- Coolant creeps up a pump's vertical shaft. This part throws it off before it reaches the lip seal above.
- Shaft: 11.8 mm thick, 3,450 rpm. The part turns with it and must stay at its height without a shoulder.
- Heights from the flange's seat: flange top at 8 mm, end shield's underside at 26 mm, lip seal from 30 mm. What is thrown off drains between the posts.
- The nearest post wall is 16.8 mm from the shaft's axis.
- Assembly: the part is held between the posts while the shaft comes down through it. The shaft's 9 mm end enters first, then a chamfer from 10.9 to 11.8 mm, then 150 mm of plain shaft.
- Splashes of water-based coolant at up to 70 °C, with fine grit.
- Make 4,000 a year.

A flat rubber ring does this job: it grips the shaft by its own stretch and needs no groove or clip. Nitrile stands the coolant, and a steel-rule die cuts the ring from 3 mm sheet in one stroke.

The free bore is 11 mm. It passes over the start of the shaft's chamfer at 10.9 mm, then stretches by 0.8 / 11 = 7% on the 11.8 mm shaft. That grip has to hold the ring in place, yet let 150 mm of shaft slide through at assembly.

The outside is 26 mm. Its rim moves at π × 0.026 × 57.5 = 4.7 m/s, against 2.1 m/s at the shaft's surface, so liquid that reaches the rim is flung clear. The rim still stands 3.8 mm from the nearest post wall.

CAD program (OpenSCAD, mm):

```openscad
// Slinger. Its bore is stretched onto the shaft.
// z = 0 is its underside, which sits 14 mm above the flange's seat.

$fn = 96;

SLINGER_D = 26;
SLINGER_T = 3;
SHAFT_D = 11.8;

eps = 0.01;

bore = SHAFT_D - 0.8;
outside = SLINGER_D;

difference() {
    cylinder(d = outside, h = SLINGER_T);
    translate([0, 0, -eps])
        cylinder(d = bore, h = SLINGER_T + 2 * eps);
}
```
